- Holds three ball bearings down in the face of a thick plate, in the crank drive of an orbital shaker.
- Bearing centres: 130 mm from the plate's centre, at −90, 30 and 150 degrees.
- Outer rings: 52 mm outside, 34.2 mm inside, standing 0.2 mm out of the plate. Only these may be touched.
- A 32 mm shaft shoulder turns inside each ring.
- Threaded M5 holes, for the bearing at (0, −130): (±34.5, −123.9). The pattern repeats every 120 degrees.
- Other moving parts pass 8.7 mm from the plate's face.
- Axial load: up to about 2 kN at one bearing, reversing each turn, at 500 rpm.
- One of the two in each machine orbits with the table.
- 600 a year, in dry machinery space.

One plate for all three bearings replaces three loose rings and can't turn out of place. It is laser-cut from 3 mm S235 and zinc plated.

Each bearing hole is 46 mm, so the plate laps 3 mm over the outer ring and stays 7 mm clear of the turning shoulder. Because the rings stand 0.2 mm proud, the screws press the plate on the rings and not on the seat plate.

The thickness is held down by the passing parts. With 0.2 mm of gap, 3 mm of plate and 2.75 mm button heads, the stack is about 6 mm high and leaves 2.7 mm.

Two M5 screws share 2 kN, so each sees 1,000 / 14.2 = 70 N/mm². Bending of the thin plate beside the screws is still to be tested.

The outline is a triangle with 35 mm corner radii. A 100 mm centre hole takes out 0.18 kg, which helps the one that orbits.

The model, in FreeCAD:

```python
"""Retainer."""

from math import cos, radians, sin
import FreeCAD as App
import Part
from FreeCAD import Vector


def circle(count, r, start=0):
    return [(r * cos(a), r * sin(a)) for a in (radians(start + 360 * k / count) for k in range(count))]


CRANK_R = 130
CRANKS = circle(3, CRANK_R, -90)
SEAT_BORE = 44
RETAINER_T = 3
RETAINER_HOLES = [(x + u, y + v) for a in (10, 170) for (x, y), (u, v) in zip(CRANKS, circle(3, 35, a))]  # one each side of a bearing


def holes(shape, d, points, reach=10):
    return shape.cut([Part.makeCylinder(d / 2, 2 * reach, Vector(x, y, -reach)) for x, y in points])


def three_lobes(r, t):
    arcs = []
    for (x, y), mid in zip(CRANKS, (-90, 30, 150)):
        angles = [radians(mid + turn) for turn in (-60, 0, 60)]
        arcs.append([Vector(x + r * cos(a), y + r * sin(a), 0) for a in angles])
    edges = []
    for k, arc in enumerate(arcs):
        edges.append(Part.Arc(*arc).toShape())
        edges.append(Part.LineSegment(arc[2], arcs[(k + 1) % 3][0]).toShape())
    return Part.Face(Part.Wire(edges)).extrude(Vector(0, 0, t))


p = three_lobes(35, RETAINER_T)
p = holes(p, SEAT_BORE + 2, CRANKS)
p = holes(p, 5.5, RETAINER_HOLES)
p = holes(p, 100, [(0, 0)])

result = p
Part.show(result)
```
